Design the turning shell of the delivery robot's hub motor: 120 a year, in rain and grit. Peak torque is 10 N m, and a landing may put 1.3 kN on the wheel.

Measure along the axle from the motor's inboard face. A cover closes the open side: its flange ends at 4 mm, its 107.94 mm spigot reaches 10 mm, and six M4 screws on a 116 mm circle reach 16 mm. A steel-backed magnet ring, 107.94 mm outside and 96 mm inside its magnets, lies from 12 to 34 mm. The fixed coils end at 38.5 mm. A 6002 bearing (32 x 9 mm) starts at 40 mm, and its outer ring turns with your part. Outside, on four of a robot's six wheels, a tyre of 124.1 mm bore sits from 4 to 40 mm; beyond that its bore widens to 132.2 mm. These wheels' covers seat at 52 mm on a 30 mm pilot, with three M4 screws on a 44 mm circle. The two front wheels have no tyre: a 3 mm plate that carries their rollers, and with them the wheel's whole load and torque, seats at 52 mm on the same pilot, with M4 screws at six places on that circle.

Magnets, bearing and cover must share one axis, so I turn the drum from 6061 bar, with bore and bearing seat cut in one clamping. The magnets bring their own steel, so the drum needn't be magnetic.

The 108 mm bore ends in a step at 34 mm, which sets the magnet ring's depth. The floor lies from 40 to 44 mm and clears the coils by 1.5 mm. The rim is 8 mm thick, so that the M4 threads have 2 mm of metal on both sides. A 132 mm lip outside the floor fits the tyre's wider bore and keeps the tyre from walking outward.

The bearing seat is 31.98 mm, tight on the ring, because an outer ring that turns under load would creep. A 56 mm boss surrounds it and takes six M4 threads, 7.2 mm deep. They are blind and the boss's end is closed, so no water gets in on that side.

CAD program (OpenSCAD, mm):

```openscad
// Motor drum.

$fn = 192;
eps = 0.01;

RIM_R = 62;
LIP_R = 66;
DRUM_BORE_R = 54;
BOSS_R = 28;
BOSS_Z = 52;
DRUM_OUT = [
    [RIM_R - 0.5, 4], [RIM_R, 4.5], [RIM_R, 40],
    [LIP_R, 40], [LIP_R, 43.5], [LIP_R - 0.5, 44],
    [BOSS_R, 44], [BOSS_R, BOSS_Z],
    [15, BOSS_Z], [15, 53.5], [14.5, 54], [0, 54]
];
DRUM_SEAT_R = 15.99;
DRUM_IN = [
    [DRUM_BORE_R + 0.7, 4], [DRUM_BORE_R, 5], [DRUM_BORE_R, 34],
    [50, 34], [50, 40],
    [16.5, 40], [DRUM_SEAT_R, 40.5], [DRUM_SEAT_R, 49.2],
    [12.5, 49.2], [12.5, 50.5], [0, 50.5]
];
MOTOR_SCREW_R = 58;
MOTOR_TAP = [14, 16];  // thread depth, drill depth
HUB_SCREW_R = 22;
HUB_TAP = [7.2, 8.5];
TAP_D = 4;
TAP_PITCH = 0.7;

// Half the section of a round piece, from its outer and inner lines.
module section(outer, inner) {
    polygon(concat(outer, [for (i = [len(inner) - 1 : -1 : 0]) inner[i]]));
}

// A blind tapped hole, down from z = 0.
module tapped(diameter, pitch, thread, drill) {
    core = (diameter - pitch) / 2;
    rotate_extrude()
        polygon([
            [0, eps], [diameter / 2, eps], [diameter / 2, -thread],
            [core, -thread], [core, -drill], [0, -drill - core * tan(20)]
        ]);
}

module motor_drum() {
    difference() {
        rotate_extrude()
            section(DRUM_OUT, DRUM_IN);
        for (a = [0 : 60 : 300]) {
            rotate([0, 0, a])
                translate([MOTOR_SCREW_R, 0, DRUM_OUT[0][1]])
                    rotate([180, 0, 0])
                        tapped(TAP_D, TAP_PITCH, MOTOR_TAP[0], MOTOR_TAP[1]);
            rotate([0, 0, a])
                translate([HUB_SCREW_R, 0, BOSS_Z])
                    tapped(TAP_D, TAP_PITCH, HUB_TAP[0], HUB_TAP[1]);
        }
    }
}

motor_drum();
```
